A sail's tack is lashed to this piece, which stays still while a hub spins inside it. We need 800 a year.

Datum: hub axis and ball plane, in mm.
- **Hub:** 45 diameter from 7.8 below to 7 above, narrowing higher up; the plate comes on from the top. Its groove has two 3.6 radius arcs, centres 0.35 outside the pitch circle and 0.13 above and below the plane.
- **Balls:** 22 plastic, 6.35 diameter, pitch circle 45.5, put in after the plate is on. Axial play about 0.3.
- **Closing plug:** M7 × 0.5, head 7.6 × 0.5, 3.3 long below the head. It can't carry ball load.
- **Below:** a bar at 8 down, which turns with the hub.

The lashing is 8 mm line, pulling up with 2 kN at one point. A point must lie within 75 degrees of any direction; no edge under 0.8 radius may touch the line. Stay inside a 105 circle. It lives in salt water, is rinsed but never greased, and should be light.

Three ears put an eye within 60 degrees of any direction. The eyes are 9.5 mm, on a 73 mm circle: close in, because 2 kN at an eye's far edge already tilts the plate with 2000 × 41.25 = 82.5 N m. Their mouths are rounded to 1.5 mm and the outline to 1 mm. The dished top thickens the ears toward their tips.

Aluminium 6061-T6 keeps it light, and hard anodising resists salt and wear. Bore, groove, dished top and boss are turned; the outline is milled.

The groove mirrors the hub's. The bore is 46 mm below it, to pass the hub, and 47 mm above, so the flanks reach well round a tilted ball.

Balls enter through a 6.5 mm port midway between two ears, tapped for the plug, with a shoulder for its head. The groove sinks toward the port, about 0.15 mm at its edge, so balls shed load before they reach it. Only 4 mm of wall stands behind the groove; strength there is to be tested.

The model, in FreeCAD:

```python
"""Tack plate."""

import math

import FreeCAD as App
import Part
from FreeCAD import Vector

RACE_R = 22.75  # midway between hub and bore
GROOVE_R = 3.6  # each groove is a pointed arch of two arcs, which keeps loaded balls on its flanks
ARCH_SHIFT, ARCH_RISE = 0.35, 0.13  # the arcs' centres lie past the ball's: 30 deg contact and 0.3 end play when anodised
ARCH_HALF = math.sqrt(GROOVE_R**2 - ARCH_RISE**2)  # from the arch's middle to its points
PLATE_GROOVE_AT = RACE_R - ARCH_SHIFT
RIM_R = 0.4  # on both edges of each groove
BORE_R = 24.5  # at its mouth
LIP_R, LIP_Z = 23.5, 4  # the bore above the groove: it carries the tilt of the tack load
LAND_R = 23  # the bore below the groove: it carries the tack load and just passes over the cone
RING_R = 30
BOSS_R = RING_R - 0.1  # just inside the milled outline
ROOT_R = 3  # blends the flange into the boss
PLATE_TOP = 6.5
PLATE_BOTTOM = -7
EARS = 3  # evenly spaced
EAR_ANGLE = 180 / EARS
EAR_AT = 36.5
EAR_R = 9.5
EAR_UNDER = -1
DISH_R, DISH_ANGLE = 80, 16  # the top face curves up toward the ears' tips
FLANK_R = 200  # faintly hollow, tangent to ring and tip; alike on all three ears
FLANK_ANGLE = math.degrees(
    math.acos(
        ((FLANK_R + RING_R) ** 2 + EAR_AT**2 - (FLANK_R + EAR_R) ** 2)
        / (2 * (FLANK_R + RING_R) * EAR_AT)
    )
)
EYE_D = 9.5
MOUTH_R = 1.5
EDGE_R = 1
PORT_D = 6.5  # passes a ball
RAMP_R, RAMP_DEPTH = 16, 0.3  # the groove sinks toward the port, so that a ball is unloaded before it meets the edge
RAMP_AT = PLATE_GROOVE_AT + GROOVE_R + RAMP_DEPTH - RAMP_R
PLUG_THREAD, PLUG_PITCH = 7, 0.5  # M7 x 0.5 (DIN 13-3)
PLUG_HEAD_H = 0.5
PLUG_L = 3.3  # all the wall allows: it ends with the ramps and carries no ball load
SEAT_D = 8  # the head seats here, so the plug cannot pinch the balls
TAPPED_L = PLUG_L + 1.5 * PLUG_PITCH

ORIGIN = Vector(0, 0, 0)
X_AXIS = Vector(1, 0, 0)
Z_AXIS = Vector(0, 0, 1)


def polar(r, angle):
    """Point at a radius and an angle in degrees."""
    return Vector(r * math.cos(math.radians(angle)), r * math.sin(math.radians(angle)), 0)


def arc(start, end, r):
    """Arc in XY that bulges to the left of its chord, or to the right if r is negative."""
    chord = end - start
    sagitta = abs(r) - math.sqrt(r**2 - (chord.Length / 2) ** 2)
    bulge = Vector(-chord.y, chord.x, 0).normalize() * math.copysign(sagitta, r)
    return Part.Arc(start, (start + end) * 0.5 + bulge, end).toShape()


def arch(r):
    """Section of a ball groove."""
    inner, outer = Vector(r - ARCH_HALF, 0, 0), Vector(r + ARCH_HALF, 0, 0)
    return [arc(inner, outer, GROOVE_R), arc(outer, inner, GROOVE_R)]


def rim(wall_r, side):
    """Ends of a groove's rounded rim, on the bore and on the groove; side is 1 above and -1 below."""
    x = wall_r + RIM_R
    reach = math.sqrt((GROOVE_R + RIM_R) ** 2 - (x - PLATE_GROOVE_AT) ** 2)
    centre = Vector(x, side * (reach - ARCH_RISE), 0)
    flank_centre = Vector(PLATE_GROOVE_AT, -side * ARCH_RISE, 0)
    on_bore = centre - Vector(RIM_R, 0, 0)
    on_groove = centre + (flank_centre - centre) * (RIM_R / (GROOVE_R + RIM_R))
    return on_bore, on_groove


def turned(edges, x=0):
    """Solid turned from a section about an upright axis at x."""
    face = Part.Face(Part.Wire(edges)).rotated(ORIGIN, X_AXIS, 90)
    return face.revolve(Vector(x, 0, 0), Z_AXIS, 360)


def curved_edges(shape, wanted):
    """Curved edges of the cylindrical faces whose centres are wanted."""
    return [
        edge
        for face in shape.Faces
        if isinstance(face.Surface, Part.Cylinder) and wanted(face.CenterOfMass)
        for edge in face.Edges
        if not isinstance(edge.Curve, Part.Line)
    ]


FLANK_CENTRE = polar(FLANK_R + RING_R, FLANK_ANGLE)  # of an ear along +X
FLANK_TIP = Vector(EAR_AT, 0, 0) + (FLANK_CENTRE - Vector(EAR_AT, 0, 0)).normalize() * EAR_R
TIP_AT = math.hypot(FLANK_TIP.x, FLANK_TIP.y)
TIP_ANGLE = math.degrees(math.atan2(FLANK_TIP.y, FLANK_TIP.x))
ear_angles = [EAR_ANGLE + i * 360 / EARS for i in range(EARS)]

# dished flange on a boss, with the outer ball groove
dish_start = Vector(BORE_R, PLATE_TOP, 0)
dish_end = Vector(
    BORE_R + DISH_R * math.sin(math.radians(DISH_ANGLE)),
    PLATE_TOP + DISH_R * (1 - math.cos(math.radians(DISH_ANGLE))),
    0,
)
under_end = Vector(dish_end.x, EAR_UNDER, 0)
root_start = Vector(BOSS_R + ROOT_R, EAR_UNDER, 0)
root_end = Vector(BOSS_R, EAR_UNDER - ROOT_R, 0)
edge_start = Vector(BOSS_R, PLATE_BOTTOM + EDGE_R, 0)
edge_end = Vector(BOSS_R - EDGE_R, PLATE_BOTTOM, 0)
land_start = Vector(LAND_R, PLATE_BOTTOM, 0)
land_end, groove_start = rim(LAND_R, -1)
groove_point = Vector(PLATE_GROOVE_AT + ARCH_HALF, 0, 0)
lip_start, groove_end = rim(LIP_R, 1)
lip_end = Vector(LIP_R, LIP_Z, 0)
plate = turned(
    [
        arc(dish_start, dish_end, -DISH_R),
        Part.makeLine(dish_end, under_end),
        Part.makeLine(under_end, root_start),
        arc(root_start, root_end, -ROOT_R),
        Part.makeLine(root_end, edge_start),
        arc(edge_start, edge_end, EDGE_R),
        Part.makeLine(edge_end, land_start),
        Part.makeLine(land_start, land_end),
        arc(land_end, groove_start, RIM_R),
        arc(groove_start, groove_point, -GROOVE_R),
        arc(groove_point, groove_end, -GROOVE_R),
        arc(groove_end, lip_start, RIM_R),
        Part.makeLine(lip_start, lip_end),
        Part.makeLine(lip_end, dish_start),
    ]
)

# outline: a ring with ears
outline = []
for angle in ear_angles:
    ear_start = polar(RING_R, angle - FLANK_ANGLE)
    tip_start = polar(TIP_AT, angle - TIP_ANGLE)
    tip_end = polar(TIP_AT, angle + TIP_ANGLE)
    ear_end = polar(RING_R, angle + FLANK_ANGLE)
    next_ear = polar(RING_R, angle + 360 / EARS - FLANK_ANGLE)
    outline += [
        arc(ear_start, tip_start, FLANK_R),
        arc(tip_start, tip_end, -EAR_R),
        arc(tip_end, ear_end, FLANK_R),
        arc(ear_end, next_ear, -RING_R),
    ]
blank = Part.Face(Part.Wire(outline)).translated(Vector(0, 0, -RING_R))
plate = plate.common(blank.extrude(Vector(0, 0, 2 * RING_R)))
plate = plate.makeFillet(EDGE_R, curved_edges(plate, lambda c: math.hypot(c.x, c.y) > BORE_R))

# lashing holes with round mouths
eyes = [polar(EAR_AT, angle) for angle in ear_angles]
for angle in ear_angles:
    eye = Part.makeCylinder(EYE_D / 2, 2 * RING_R, Vector(EAR_AT, 0, -RING_R))
    plate = plate.cut(eye.rotated(ORIGIN, Z_AXIS, angle))
plate = plate.makeFillet(
    MOUTH_R,
    curved_edges(
        plate,
        lambda c: min(math.hypot(c.x - eye.x, c.y - eye.y) for eye in eyes) < EYE_D / 2,
    ),
)

# ball port with its ramps and the plug's thread and seat
ramps = turned(arch(PLATE_GROOVE_AT + RAMP_DEPTH), RAMP_AT)
plate = plate.cut(ramps.rotated(Vector(RAMP_AT, 0, 0), Z_AXIS, 180))  # its seam faces away from the port
for diameter, depth in (
    (SEAT_D, PLUG_HEAD_H),
    (PLUG_THREAD, PLUG_HEAD_H + TAPPED_L),
    (PORT_D, RING_R - RACE_R),
):
    bore = Part.makeCylinder(diameter / 2, depth, Vector(RING_R, 0, 0), Vector(-1, 0, 0))
    plate = plate.cut(bore.rotated(ORIGIN, X_AXIS, -90))  # its seam lies level with the groove

result = plate
Part.show(result)
```
